- Carries a roller on a crank disc and drives a small lift at 31 rpm, eight hours a day, in humid air.
- Datum: the disc's front face.
- Disc: 6 thick, with a 6.0 mm hole. Behind it there is free room to 15.5 from the datum.
- Roller: a 626 ball bearing, 6 bore, 19 across, 6 wide. Its inner ring is about 10 across.
- The bearing must lie wholly inside a track that runs from 1.5 to 11.5 in front of the datum. The track's floor, at 11.5, moves past the pin's end.
- Load: 17 N in use; 44 N if the lift jams at mid-stroke, and 250 N if it jams 10° before a dead centre.
- The bearing must be replaceable.
- 400 a year.

The pin has to stay tight in the disc and still let its bearing go. A collar 9 mm across and 2 mm thick does the first part of both jobs: it seats on the disc, and it touches only the bearing's inner ring, placing the bearing 2 to 8 mm out, inside the track.

Behind the collar the shank is 6.02 mm across and 5 mm long. It presses into the 6.0 mm hole and doesn't turn while the nut is drawn up on the M5 tail, which ends 14 mm back. In front, the seat is 6.006 mm, a light fit for the bearing. A clip in a 5 mm groove holds it. The nose ends 10 mm out, 1.5 mm short of the track's floor.

The worst jam puts 250 N at the bearing's middle, 5 mm from the disc: 1,250 N mm on a 6 mm section, or 59 MPa. Stainless 303 is therefore chosen for damp air and easy turning, from both ends in collets.

The model, in OpenSCAD:

```openscad
// Crank pin.

$fn = 96;

LEAD_IN = 0.5;
ROLLER_BORE = 6;
ROLLER_W = 6;
COLLAR_D = 9;
COLLAR_T = 2;
PIN_SHANK = 5;
PIN_TAIL = 14;
PIN_NOSE = 1.2;
PIN_SHANK_D = ROLLER_BORE + 0.02;  // tight in the disc while its nut is drawn up
PIN_SEAT_D = ROLLER_BORE + 0.006;  // k5 under the bearing
CLIP_ROOT = 5;  // DIN 6799
CLIP_GROOVE = 0.8;

shank = PIN_SHANK_D / 2;
seat = PIN_SEAT_D / 2;
groove = COLLAR_T + ROLLER_W;
nose = groove + CLIP_GROOVE + PIN_NOSE;

// Outline (radius, z) for a revolve about z.
module half_section() {
    polygon([
        [0, -PIN_TAIL],
        [2, -PIN_TAIL],
        [2.5, LEAD_IN - PIN_TAIL],
        [2.5, -PIN_SHANK],
        [shank, LEAD_IN - PIN_SHANK],
        [shank, 0],
        [COLLAR_D / 2, 0],
        [COLLAR_D / 2, COLLAR_T],
        [seat, COLLAR_T],
        [seat, groove],
        [CLIP_ROOT / 2, groove],
        [CLIP_ROOT / 2, groove + CLIP_GROOVE],
        [seat, groove + CLIP_GROOVE],
        [seat, nose - 0.3],
        [seat - 0.3, nose],
        [0, nose]
    ]);
}

rotate_extrude() half_section();
```
